The swivel of a robot's caster turns in ball bearings pressed into an arm from below. This part stops the lower one from dropping out when the robot is lifted or bounces.

The bearing is a 6004: outer ring 42 mm, inner ring about 27 mm across its face, flush with the arm's underside. A 26 mm spacer turns with the inner ring and passes down through the part. The arm has two M4 threads, 30 mm to either side of the swivel axis. Its underside ends 29 mm behind the axis.

The caster's fork turns 6 mm below the arm, and screw heads must clear it too. Driving loads go upward into the arm, so only the hanging fork and wheel pull down, with 60 N at most in a bounce. It sits in road spray. We build ten a year.

Height is the tight limit: 6 mm between the arm and the turning fork. A 2 mm plate under M4 button heads of 2.2 mm takes 4.2 mm and leaves 1.8 mm free.

The hole is 36 mm. That laps the 42 mm outer ring by 3 mm all round, yet clears the inner ring and the 26 mm spacer, which turn.

Each screw holds 30 N, about 18 mm from where its half of the ring presses. The weakest section is across the middle, where two strips 10.8 mm wide remain beside the hole; they see about 38 MPa. I use stainless 304, laser-cut and tumbled, because spray would soon rust plain steel here and the part then needs no coating.

The outline tapers from the middle to the two screws. It is 78 mm long and reaches just under 29 mm from the axis, so it doesn't stick out behind the arm.

CAD program (CadQuery, mm):

```python
"""Bearing retainer."""

import cadquery as cq


def pair(x, y=0):
    """A point and its mirror image across x = 0."""
    return [(x, y), (-x, y)]


CLEAR = {3: 3.4, 4: 4.5, 5: 5.5, 6: 6.6, 8: 9}
CARRIER_BORE = 36
RETAINER_T = 2
RETAINER_SCREWS = pair(30)


retainer = (
    cq.Workplane("XY")
    .polyline([(39, -12), (39, 12), (0, 32), (-39, 12), (-39, -12), (0, -32)])
    .close()
    .extrude(RETAINER_T)
    .edges("|Z and (<X or >X)")
    .fillet(8)
    .edges("|Z and (<Y or >Y)")
    .fillet(26)
    .faces(">Z")
    .workplane(origin=(0, 0, 0))
    .hole(CARRIER_BORE)
    .faces(">Z")
    .workplane(origin=(0, 0, 0))
    .pushPoints(RETAINER_SCREWS)
    .hole(CLEAR[4])
)

result = retainer
```
